On the left side of a 94 g toy quadcopter, this part keeps walls away from two 65 mm propellers, which turn at z 32 to 35.5 about axes at (54, −42) and (54, 42) (datum: floor under the craft's centre, x left, y aft), and it also closes both motor pods from below. Each pod is 13.2 mm across outside and has an 11 mm bore, open at z 10 and 4 mm deep, with a 5.5 mm notch on its outboard side up to z 13.4; inside, an 8.5 mm motor can ends at z 9.2, needs 0.3 mm of end play, and sends two 0.8 mm leads inboard. The arms run inboard, turned 22° towards the craft's centre in front and 33° behind; a 1.7 by 6 mm screw enters each 6.6 mm along it and 3.4 mm to the rear, a light cover begins 9.15 mm along it, with a 2.8 mm wide tongue that reaches back to 7 mm and needs a ledge at z 8.95, and a soft foot with a 7.4 mm bore pushes on from below up to z 6.7. Falls are from 1 m, the craft must fit 220 by 220 by 45 mm, and 100,000 are needed yearly.

A guard that bends and springs back outlasts a stiff one that cracks, so this is PP, moulded in one piece. The rail runs past both propellers and stays more than 4 mm outside their tips. It reaches x 99.4, which makes the craft 199 mm wide. Measured upright, it is 1.8 mm thick, and up to 2.8 mm midway between the struts, where its span is longest. It is tilted 35°, so square to its faces that is about 1.5 and 2.4 mm.

Two struts pass about 4 mm under the blade tips. Each is slotted into two 1.8 mm bars, which leaves less area in the propeller's wash.

At the pod the strut ends in a plug, 0.04 mm a side larger than the bore, which cups the motor with its 0.3 mm of play. A 5.2 mm wide web through the pod's notch ties strut and plug together. A lug takes the screw, a slot lets the leads out, and a 7.8 mm spigot below carries the foot.

CAD program (FreeCAD, mm):

```python
"""Left guard."""

import math
import FreeCAD as App
import Part
from FreeCAD import Vector

ROTOR_X, ROTOR_Y = 54, 42
FRONT = -1
REAR = 1
LEFT = 1
SWEEP = {FRONT: 22, REAR: 33}
RIM_Z = 10
COVER_Z = 8
COVER_TIP = 9
COVER_WALL = 1.05
MOTOR_D = 8.5
MOTOR_L = 20
MOTOR_TOP = 29.2
POD_BASE_R = 6.6
POD_STEP_Z = 28.1
POD_SEAT_R, POD_SEAT_Z = 5.5, 14  # takes the guard's plug
WIRE_WAY = 3.2
WEB_HALF, WEB_TOP = 2.6, 13.1  # ties a strut to its plug, through a notch in the pod
RAIL = [(79, -91, 35, 1.6), (81, -88.8, 35, 2.2), (85.5, -83.8, 35.1, 3.2), (90.8, -76.2, 35.2, 4.4), (95, -67, 35.3, 5.4), (96.3, -56, 35.3, 6.2), (96.2, -38, 35.3, 5.8), (95.8, 0, 35.3, 5.6),
        (94.5, 32, 35.3, 5.4), (93, 53, 35.3, 5.4), (91.2, 66, 35.3, 6), (88, 73.8, 35.3, 5.6), (82.5, 81.8, 35.3, 5), (75.5, 88.5, 35.3, 4.8), (68.5, 91.8, 35.3, 4.2), (64.8, 91.8, 35.2, 1.8)]
RAIL_TILT, RAIL_THICK, RAIL_LAND, RAIL_BEAD = 35, 1.8, 1, 1.5
RAIL_KEEL, KEEL_REACH = 1, 80  # thickens the underside between the struts
STRUT = [(2.5, 5.6, 6.9, 15.3, 8.7), (6.5, 5, 7.8, 15.3, 10), (11, 4.6, 9.9, 15.5, 12.4), (16, 4.3, 13.4, 18, 15.6), (26, 3.7, 20.3, 24.6, 22.5), (36, 3.3, 27.3, 31, 29.2), (41, 3.1, 31, 34.3, 32.4), (45, 2.9, 34.1, 35.9, 35)]
STRUT_SWEEP, STRUT_REACH = {FRONT: 20.5, REAR: 34.5}, {FRONT: 45.2, REAR: 44}
STRUT_BAR, STRUT_SLOT = 1.8, (12.5, 41.5)
COLLAR_Z, COLLAR_R, COLLAR_WIDEST = 6.7, 6, 8.7
PLUG_TOP, PLUG_TIGHT, KEYWAY_Z = 13.6, 0.04, 7.7
GUARD_SCREW = (6.6, -3.4, 7.5)  # under a left arm, on its rear side
MOTOR_END_PLAY = 0.3
SPIGOT_Z, SPIGOT_R, SPIGOT_BORE = 2, 3.9, 2.9
SCREW_D = 1.7
SCREW_L = 6
BOSS_D = 3.6
Z_AXIS = Vector(0, 0, 1)


def resampled(rows, count, span=4):
    """Rows at even steps, on curves that pass through the given ones without overshoot."""
    steps = [math.hypot(b[0] - a[0], max(abs(v - u) for u, v in zip(a[1:span], b[1:span]))) for a, b in zip(rows, rows[1:])]
    rates = [[(v - u) / h for u, v in zip(a, b)] for a, b, h in zip(rows, rows[1:], steps)]
    slopes = [rates[0], *([2 * p * q / (p + q) if p * q > 0 else 0 for p, q in zip(a, b)] for a, b in zip(rates, rates[1:])), rates[-1]]
    out = []
    for i in range(count):
        s, k = i * sum(steps) / (count - 1), 0
        while k < len(steps) - 1 and s > steps[k]:
            s, k = s - steps[k], k + 1
        t, h = s / steps[k], steps[k]
        out.append(tuple((1 + 2 * t) * (1 - t) ** 2 * a + t * (1 - t) ** 2 * h * p + t * t * (3 - 2 * t) * b + t * t * (t - 1) * h * q for a, b, p, q in zip(rows[k], rows[k + 1], slopes[k], slopes[k + 1])))
    return out


def spline(points, first, last):
    """A cubic spline through points at unit steps, with the given end derivatives."""
    n = len(points) - 1
    factors, parts = [0.0], [first]
    for i in range(1, n):
        factors.append(1 / (4 - factors[-1]))
        parts.append(((points[i + 1] - points[i - 1]) * 3 - parts[-1]) * factors[-1])
    slopes = [last]
    for i in range(n - 1, 0, -1):
        slopes.append(parts[i] - slopes[-1] * factors[i])
    slopes = [first, *slopes[::-1]]
    inner = [points[i] * 2 - points[i + 1] + (slopes[i] * 2 + slopes[i + 1]) * (1 / 3) for i in range(1, n)]
    poles = [points[0], points[0] + first * (1 / 3), *inner, points[-1] - last * (1 / 3), points[-1]]
    curve = Part.BSplineCurve()
    curve.buildFromPolesMultsKnots(poles, [4] + [1] * (n - 1) + [4], [float(k) for k in range(n + 1)], False, 3)
    return curve.toShape()


def arch(x, half, mid, high, power, draft):
    """Half of a full oval across x: 2 x half wide at the height mid, leaning in by draft."""
    lean = math.tan(math.radians(draft)) * abs(high)
    turns = [k * math.pi / 400 for k in range(401)]
    rise = [math.sin(t) ** (2 / power) if 0 < k < 400 else 0 for k, t in enumerate(turns)]
    fine = [Vector(x, (half - lean * r) * math.copysign(abs(math.cos(t)) ** (2 / power), math.cos(t)), mid + high * r) for t, r in zip(turns, rise)]
    run = [0]
    for a, b in zip(fine, fine[1:]):
        run.append(run[-1] + (b - a).Length)
    step = run[-1] / 12
    points, i = [fine[0]], 0
    for k in range(1, 12):
        while run[i + 1] <= k * step:
            i += 1
        points.append(fine[i] + (fine[i + 1] - fine[i]) * ((k * step - run[i]) / (run[i + 1] - run[i])))
    points.append(fine[-1])
    first, last = [Vector(0, -lean, way * high).normalize() * step for way in (1, -1)]
    return spline(points, first, last)


def polygon(points):
    """A closed outline."""
    return Part.makePolygon([*points, points[0]])


def polygon_x(x, points):
    """A closed outline across x, through (y, z)."""
    return polygon([Vector(x, y, z) for y, z in points])


def smooth_loft(wires):
    return Part.makeLoft(wires, True, False, False, 8)


def arm_place(side, end, sweeps=SWEEP):
    """The frame of an arm: on the rotor's axis at floor level, x pointing inboard."""
    sweep = math.radians(sweeps[end])
    angle = math.degrees(math.atan2(-end * math.sin(sweep), -side * math.cos(sweep)))
    return App.Placement(Vector(side * ROTOR_X, end * ROTOR_Y, 0), App.Rotation(Z_AXIS, angle))


def rail_stations(count):
    """Middle, outward direction and width of the left rail along its length."""
    rows = resampled(RAIL, count, span=2)
    path = [Vector(x, y, 0) for x, y, *_ in rows]
    ways = [(path[min(k + 1, count - 1)] - path[max(k - 1, 0)]).normalize() for k in range(count)]
    return [(Vector(x, y, z), Vector(way.y, -way.x, 0), width) for (x, y, z, width), way in zip(rows, ways)]


def rail_body():
    wires, tilt = [], math.tan(math.radians(RAIL_TILT))
    for middle, outward, width in rail_stations(70):
        w, h, land, crown = width / 2, width / 2 * tilt, RAIL_LAND / 2, RAIL_THICK / 2
        keel = RAIL_KEEL * max(1 - (middle.y / KEEL_REACH) ** 2, 0)
        top_in, top_mid, top_out, low_in, low_mid, low_out = [
            middle + outward * u + Z_AXIS * v
            for u, v in ((-w, land - h), (0, crown), (w, land + h), (-w, -land - h), (0, -crown - keel), (w, h - land))]
        wires.append(Part.Wire([
            Part.Arc(top_in, top_mid, top_out).toShape(),
            Part.LineSegment(top_out, low_out).toShape(),
            Part.Arc(low_in, low_mid, low_out).toShape(),
            Part.LineSegment(low_in, top_in).toShape(),
        ]))
    return smooth_loft(wires)


def strut_rows(end):
    return [(s * STRUT_REACH[end] / STRUT[-1][0], *rest) for s, *rest in resampled(STRUT, 22)]


def strut_pocket():
    """Cores out the root of a strut from below."""
    return rib(-POD_BASE_R - 1.3, -POD_BASE_R - 2.8, -2.1, 2.1, COLLAR_Z - 1, POD_SEAT_Z, 1)


def strut_body(end):
    """A strut in its own frame: two bars with a slot between them."""
    rows = strut_rows(end)
    solid = smooth_loft([Part.Wire([arch(-s, half, mid, top - mid, 5, 2), arch(-s, half, mid, low - mid, 5, 2)]) for s, half, low, top, mid in rows])
    along = [(s, half - STRUT_BAR, mid) for s, half, _, _, mid in rows if STRUT_SLOT[0] < s < STRUT_SLOT[1]]
    slot = smooth_loft([polygon_x(-s, [(w + 0.2, mid + 5), (w, mid), (w + 0.2, mid - 5), (-w - 0.2, mid - 5), (-w, mid), (-w - 0.2, mid + 5)]) for s, w, mid in along])
    s, w, mid = along[0]
    # the seam of the round slot end lies in the open slot
    slot_end = turned((0, mid + 6), (w + 0.1, mid + 6), (w - 0.15, mid), (w + 0.1, mid - 6), (0, mid - 6))
    slot_end = slot_end.rotated(Vector(0, 0, 0), Z_AXIS, 180).translated(Vector(-s - 0.3, 0, 0))
    strut = solid.cut([slot, slot_end])
    strut = strut.cut([post(2 * POD_BASE_R + 0.2, POD_STEP_Z, RIM_Z), strut_pocket()])
    strut = strut.cut(Part.makeCylinder(POD_SEAT_R - 0.3, MOTOR_L))
    return strut.removeSplitter()


def turned(*points):
    """A solid of revolution about z from its half section (r, z)."""
    return Part.Face(polygon([Vector(r, 0, z) for r, z in points])).revolve(Vector(0, 0, 0), Z_AXIS, 360)


def lofted_x(*sections):
    """A ruled solid along x through (x, right half of the section as (y, z))."""
    return Part.makeLoft([polygon_x(x, [*half, *[(-y, z) for y, z in half[::-1]]]) for x, half in sections], True, True)


def rib(x0, x1, y0, y1, root, tip, draft=0.6):
    """An upright block that narrows from the height root to the height tip."""
    lean = abs(tip - root) * math.tan(math.radians(draft))
    x0, x1, y0, y1 = *sorted((x0, x1)), *sorted((y0, y1))
    (low, a), (high, b) = sorted(((root, 0), (tip, lean)))
    # a wedge narrows along y, so it is drawn lying down and then stood up
    wedge = Part.makeWedge(x0 + a, low, -y1 + a, -y1 + b, x0 + b, x1 - a, high, -y0 - a, -y0 - b, x1 - b)
    return wedge.rotated(Vector(0, 0, 0), Vector(1, 0, 0), 90)


def post(d, root, tip, draft=0.7):
    """A round post, d across at its tip."""
    return turned((0, root), (d / 2 + abs(tip - root) * math.tan(math.radians(draft)), root), (d / 2, tip), (0, tip))


def collar():
    """The end of a strut, in the arm's frame: a plug for the pod that cups the motor, a web to the strut, a screw lug, and a spigot for the foot."""
    plug, floor, can = POD_SEAT_R + PLUG_TIGHT, MOTOR_TOP - MOTOR_L - MOTOR_END_PLAY, MOTOR_D / 2 + 0.05
    ring = turned((SPIGOT_BORE, SPIGOT_Z), (SPIGOT_R - 0.35, SPIGOT_Z), (SPIGOT_R - 0.05, SPIGOT_Z + 0.5), (SPIGOT_R, COLLAR_Z), (COLLAR_R, COLLAR_Z), (POD_BASE_R - 0.05, COLLAR_WIDEST), (POD_BASE_R - 0.08, RIM_Z),
                  (plug, RIM_Z), (plug - 0.05, PLUG_TOP - 0.5), (plug - 0.3, PLUG_TOP), (can + 0.08, PLUG_TOP), (can, floor), (SPIGOT_BORE + 0.15, floor))
    # the lobe is drawn twice as high above its widest line, then trimmed flat at the rim
    over = 2 * RIM_Z - COLLAR_WIDEST
    lobe = lofted_x((3.5, [(4.4, COLLAR_Z + 0.2), (5.3, COLLAR_WIDEST), (5.2, over)]), (COVER_TIP, [(4.2, COVER_Z - 0.1), (4.9, COLLAR_WIDEST), (4.8, over)]))
    lobe = lobe.cut(Part.makeBox(20, 20, 5, Vector(-5, -10, RIM_Z)))
    part = lobe.cut(Part.makeCylinder(can + 0.5, RIM_Z + 1))
    web = rib(-POD_BASE_R - 0.7, -POD_SEAT_R + 0.8, -WEB_HALF, WEB_HALF, RIM_Z - 0.3, WEB_TOP, 3.2)
    x, y, z = GUARD_SCREW
    boss = Part.makeCylinder(BOSS_D / 2, RIM_Z - z, Vector(x, y, RIM_Z), Vector(0, 0, -1))
    part = part.fuse(ring).fuse(web).fuse(boss).removeSplitter()
    part = part.cut(Part.makeCylinder(BOSS_D / 2 - 0.1, 2, Vector(x, y, z - 2)))
    part = part.cut(Part.makeCylinder(SCREW_D / 2 + 0.1, SCREW_L, Vector(x, y, z)))
    part = part.cut(rib(0, 5.3, -WIRE_WAY / 2, WIRE_WAY / 2, PLUG_TOP + 1, KEYWAY_Z, 1))
    part = part.cut(rib(0, COVER_TIP + 1, -WIRE_WAY / 2, WIRE_WAY / 2, PLUG_TOP + 1, RIM_Z - COVER_WALL, 1))
    return part.removeSplitter()


def make_left_guard():
    guard = rail_body().fuse(Part.makeSphere(RAIL_BEAD, Vector(*RAIL[0][:3])))
    cup = collar()
    for end in (FRONT, REAR):
        guard = guard.fuse(strut_body(end).transformed(arm_place(LEFT, end, STRUT_SWEEP).toMatrix()))
        guard = guard.fuse(cup.transformed(arm_place(LEFT, end).toMatrix()))
    return guard.removeSplitter()


result = make_left_guard()
Part.show(result)
```
